Under five of a drone's rotors hangs a fork with two spray nozzles. The stem connects the fork to the arm above it, and one design must serve all five places.
- Datum: the stem's lower end, on its axis.
- Below, it stands on the floor of the fork's socket, which is 18.1 mm in bore at that floor. An M4 bolt crosses 19 mm up, square to the fork's arms.
- Above, it enters an 18.1 mm socket whose floor is 130 mm above the lower end. An M4 set screw with a cone point presses in from one side, 122.5 mm up.
- Seen along the stem, the set screw must meet it at 0, 50, 90 or 130° from the fork's arms, depending on the place. The heading must not drift.
- It carries the fork, plus 66 g of nozzles and hose tee, and knocks from crops.
- Wet with pesticide and fertiliser. 1,500 a year.

Both sockets call for an 18 mm round piece, 130 mm long, and the weight to carry is small. Standard 6061-T6 tube with a 1.5 mm wall is enough. It is sawn, drilled and anodised, with no shaping.

The heading is the real question. A set screw on a plain tube holds by friction and would let a knocked fork turn. So I drill 3 mm cross holes near the top, and the cone point sits in one of them. It then holds the weight and the heading together.

Four cross holes at 0, 50, 90 and 130° cover every place, so the shop stocks one stem instead of several. All lie at one height, 7.5 mm below the top, because the set screw does. The closest are 40° apart, which leaves just over 2 mm of wall between them at the bore.

At the lower end a 4.5 mm hole takes the M4 bolt.

The model, in build123d:

```python
"""Boom stem. The set screw's point enters one of the cross holes at the top: it hangs the boom and sets its heading."""

from build123d import *

UP = (Align.CENTER, Align.CENTER, Align.MIN)
CLEAR = {3: 3.4, 4: 4.5, 5: 5.5}  # ISO 273 clearance holes
SWEEP = 25
SIDE_HINGE = (203, 247)
END_HINGE = 452
SIDE_REACH = 624
END_REACH = 393
EAR_Z = -30
FOOT_FLOOR = 2
FOOT_SET_Z = -9.5
STEM_D, STEM_WALL, STEM_INDEX, FORK_Z = 18, 1.5, 3, -155
FORK_SEAT = -7
FORK_BOLT_Z = 12
STEM_L = EAR_Z - FOOT_FLOOR - FORK_Z - FORK_SEAT
ARMS = [("nose", (0, -END_HINGE), -90, END_REACH, 1, 0, 0),
        ("front right", (SIDE_HINGE[0], -SIDE_HINGE[1]), -SWEEP, SIDE_REACH, -1, 34, -SWEEP),
        ("rear right", SIDE_HINGE, SWEEP, SIDE_REACH, 1, 90, -SWEEP),
        ("tail", (0, END_HINGE), 90, END_REACH, -1, 70, None),
        ("rear left", (-SIDE_HINGE[0], SIDE_HINGE[1]), 180 - SWEEP, SIDE_REACH, 1, 78, SWEEP),
        ("front left", (-SIDE_HINGE[0], -SIDE_HINGE[1]), 180 + SWEEP, SIDE_REACH, -1, 14, SWEEP)]
SPRAYING = [k for k, a in enumerate(ARMS) if a[6] is not None]  # the tail arm has no boom


def make_ring(outside, bore, length):
    with BuildPart() as ring:
        Cylinder(outside / 2, length, align=UP)
        Cylinder(bore / 2, length, align=UP, mode=Mode.SUBTRACT)
    return ring.part


STEM_INDEX_Z, STEM_INDEXES = STEM_L + FOOT_FLOOR + FOOT_SET_Z, sorted({(ARMS[k][2] - ARMS[k][6]) % 180 for k in SPRAYING})

with BuildPart() as stem:
    add(make_ring(STEM_D, STEM_D - 2 * STEM_WALL, STEM_L))
    with Locations((0, 0, FORK_BOLT_Z - FORK_SEAT)):
        Cylinder(CLEAR[4] / 2, 2 * STEM_D, rotation=(90, 0, 0), mode=Mode.SUBTRACT)
    with Locations(*[Pos(0, 0, STEM_INDEX_Z) * Rot(0, 0, angle) for angle in STEM_INDEXES]):
        Cylinder(STEM_INDEX / 2, 2 * STEM_D, rotation=(0, 90, 0), mode=Mode.SUBTRACT)

result = stem.part
```
